Please design the blade for the anticlockwise rotors (seen from above) of a spraying drone. Two blades make a 762 mm rotor.

Each swings on a 6 mm shoulder screw, 42 mm from the rotor's axis, between two plates 12 mm apart. A 1 mm washer, 22 mm across, lies against each plate. Leave 0.4 mm of end play, taken up by two disc springs 12.5 mm across and 1.2 mm high together as fitted, which lie between the blade and the upper washer. For transport the blade folds back beside the hub's 34 mm core.

In hover it turns at 2,800 rpm and lifts about 31 N; at most it's 4,300 rpm and 73.5 N. It gets wet, hot and dusty. We have no carbon-fibre work and no balancing machine. 8,000 a year.

Without carbon, glass-filled nylon (PA6-GF30) is the stiff choice that moulds at 8,000 a year. The tip lies 381 - 42 = 339 mm from the pivot.

Washers and play leave 9.6 mm for the root, and I use all of it, 27 mm wide. At 4,300 rpm a 65 g blade with its mass centre 168 mm out pulls 2.2 kN. That puts 13 MPa on the 168 mm² beside the pivot hole and 42 MPa of bearing on the screw. The root keeps its size to 14 mm out, then flows into the shank without a step.

So much nylon would void, so a horseshoe groove in each face and three flutes underneath core it out. The springs sit in a 12.8 mm recess, 0.8 mm deep.

The chord grows to 63 mm, and pitch falls from 20 to 8 degrees at the tip. A 0.5 degree upward cone lets the pull offset bending from lift. The hole's edge needs an endurance spin.

CAD program (CadQuery, mm):

```python
"""Blade CCW. The origin is on the pivot's axis, 42 mm from the rotor's, halfway up the root; x points to the tip and z up."""

import math
import cadquery as cq

PIVOT_D = 6
HUB_SPACER_H = 12
BLADE_ROOT_D = 27
BLADE_WASHER_T = 1
BLADE_PLAY = 0.4  # end play, which the disc springs take up
BLADE_ROOT_T = HUB_SPACER_H - 2 * BLADE_WASHER_T - BLADE_PLAY
BLADE_ROOT_L, BLADE_RIM_LEAN = 14, 0.7  # the root keeps its width and thickness past the washers, then flows into the shank
BLADE_GROOVE_W, BLADE_GROOVE_R, BLADE_GROOVE_DRAFT = 1.8, 0.8, 1.5  # at the floor of grooves and flutes
BLADE_BOSS_D, BLADE_GROOVE_ARC, BLADE_WEB_T = 16, 225, 4  # a horseshoe groove in each face cores the root out behind its boss
BLADE_FLUTE_X, BLADE_FLUTE_L, BLADE_FLUTE_DEPTH = 7, 70, 6  # flutes core the shank out from below and leave four ribs
BLADE_FLUTES = [(7, 3, -1), (0, 5, 0.5), (-7, 6, 4.5)]  # start ahead of the pivot, degrees of forward sweep, degrees that the floor falls
BLADE_SPRING_SEAT = (12.8, 0.8)
BLADE_ROWS = [(BLADE_ROOT_L, BLADE_ROOT_D, BLADE_ROOT_T, 0, BLADE_ROOT_D / 2, 0),
              (26, 28.5, 9.2, 4, 12.7, -0.8), (38, 37.5, 7.8, 10.5, 14.8, -1), (58, 55, 6.2, 19, 20, 0),
              (84, 63, 5.8, 20, 23, 0), (104, 63, 5.7, 18.5, 23, 0.2), (124, 61, 5.6, 17, 23, 0.5), (174, 55, 5.3, 14, 22, 1.5),
              (224, 47, 4.8, 12, 20, 2.5), (274, 38, 4.1, 10, 17, 3.5), (314, 30, 3.2, 9, 13, 4.5), (339, 19, 2.2, 8, 5, 5)]
BLADE_FORM = [(0.03, 0.5, 0.54), (0.1, 0.85, 0.93), (0.2, 1, 1), (0.4, 1.1, 0.56), (0.7, 1, 0.1)]
BLADE_SHANK, TRAILING_EDGE = 84, 0.6
BLADE_CONE = 0.5  # the blade leans up from its root, so that its pull offsets the bending from its lift


def sin(angle):
    return math.sin(math.radians(angle))


def cos(angle):
    return math.cos(math.radians(angle))


def tan(angle):
    return math.tan(math.radians(angle))


def both_sides(half):
    return [*half, *[(-x, y) for x, y in half[::-1] if x]]


def blade_plane(row):
    """x runs along the chord from the leading edge, y toward the upper surface."""
    x, chord, thickness, pitch, lead, rise = row
    aft = cq.Vector(0, -cos(pitch), -sin(pitch))
    origin = cq.Vector(x, 0, rise + (x - BLADE_ROOT_L) * tan(BLADE_CONE)) - aft * lead
    return cq.Plane(origin, aft, cq.Vector(-1, 0, 0))


def aerofoil(row):
    """The skin is divided where the corners of the root run into it."""
    chord, t = row[1:3]
    camber = min(row[3] / 8, 1) * 0.22
    blend = min(row[0] / BLADE_SHANK, 1)
    form = [(s, TRAILING_EDGE + (t - TRAILING_EDGE) * (root + blend * (outer - root))) for s, root, outer in BLADE_FORM]
    upper, lower = ([(s * chord, h * (camber + side / 2)) for s, h in form] for side in (1, -1))
    points = [(chord, TRAILING_EDGE / 2), *upper[::-1], (0, 0), *lower, (chord, -TRAILING_EDGE / 2)]
    along = [0.0]  # the spline's parameter at each point
    for a, b in zip(points, points[1:]):
        along.append(along[-1] + math.dist(a, b))
    skin = cq.Edge.makeSpline([cq.Vector(*p) for p in points], parameters=along)
    land = cq.Edge.makeLine(cq.Vector(*points[-1]), cq.Vector(*points[0]))
    corners = (upper[-1], upper[1], upper[0], lower[0], lower[1], lower[-1])
    seams = [along[0], *[along[points.index(p)] for p in corners], along[-1]]
    wire = cq.Wire.assembleEdges([*[skin.trim(a, b) for a, b in zip(seams, seams[1:])], land])
    return wire.moved(blade_plane(row).location)


def blade_groove(slot):
    """A drafted groove with a rounded floor from the outline slot, open toward -z."""
    return (
        slot.extrude(-BLADE_ROOT_T, taper=-BLADE_GROOVE_DRAFT)
        .faces(">Z").edges().fillet(BLADE_GROOVE_R)
    )


def horseshoe():
    """The outline of the groove around the boss, open toward the tip."""
    inner = BLADE_BOSS_D / 2
    outer = inner + BLADE_GROOVE_W
    middle = (inner + outer) / 2
    end = 180 - BLADE_GROOVE_ARC / 2
    c, s = cos(end), sin(end)
    cap_x = middle * c + BLADE_GROOVE_W / 2 * s
    cap_y = middle * s - BLADE_GROOVE_W / 2 * c
    return (
        cq.Workplane("XY")
        .moveTo(outer * c, outer * s)
        .threePointArc((-outer, 0), (outer * c, -outer * s))
        .threePointArc((cap_x, -cap_y), (inner * c, -inner * s))
        .threePointArc((-inner, 0), (inner * c, inner * s))
        .threePointArc((cap_x, cap_y), (outer * c, outer * s))
        .close()
    )


def blade_flutes():
    """They lie along the blade, and run out in the underside as the shank thins."""
    flute = blade_groove(
        cq.Workplane("XY").center(BLADE_FLUTE_L / 2, 0).slot2D(BLADE_FLUTE_L + BLADE_GROOVE_W, BLADE_GROOVE_W)
    )
    return [
        flute.rotate((0, 0, 0), (0, 1, 0), fall)
        .rotate((0, 0, 0), (0, 0, 1), sweep)
        .translate((BLADE_FLUTE_X, y, BLADE_FLUTE_DEPTH - BLADE_ROOT_T / 2))
        for y, sweep, fall in BLADE_FLUTES
    ]


def make_blade_ccw():
    r, h = BLADE_ROOT_D / 2, BLADE_ROOT_T / 2
    rim = [(r - BLADE_RIM_LEAN, -h), (r, -TRAILING_EDGE / 2), (r, TRAILING_EDGE / 2), (r - BLADE_RIM_LEAN, h)]
    section = both_sides(rim)
    root = cq.Wire.makePolygon([cq.Vector(BLADE_ROOT_L, y, z) for y, z in section[::-1]], close=True)

    blade = (
        cq.Workplane("YZ").polyline(section).close().extrude(BLADE_ROOT_L)
        .union(cq.Workplane(obj=cq.Solid.makeLoft([root, *[aerofoil(row) for row in BLADE_ROWS[1:]]])))
        .union(cq.Workplane("YZ").polyline([(0, -h), *rim, (0, h)]).close().revolve(180, (0, 0), (0, 1)))
    )

    groove = blade_groove(horseshoe()).translate((0, 0, -BLADE_WEB_T / 2))
    blade = blade.cut(groove).cut(groove.rotate((0, 0, 0), (1, 0, 0), 180))
    for flute in blade_flutes():
        blade = blade.cut(flute)

    # flat for the gate
    blade = blade.cut(cq.Workplane("YZ").workplane(offset=0.4 - r).rect(2 * r, 2 * r).extrude(-1))

    return (
        blade.copyWorkplane(cq.Workplane("XY", origin=(0, 0, h)))
        .cboreHole(PIVOT_D + 0.2, *BLADE_SPRING_SEAT)
    )


result = make_blade_ccw()
```
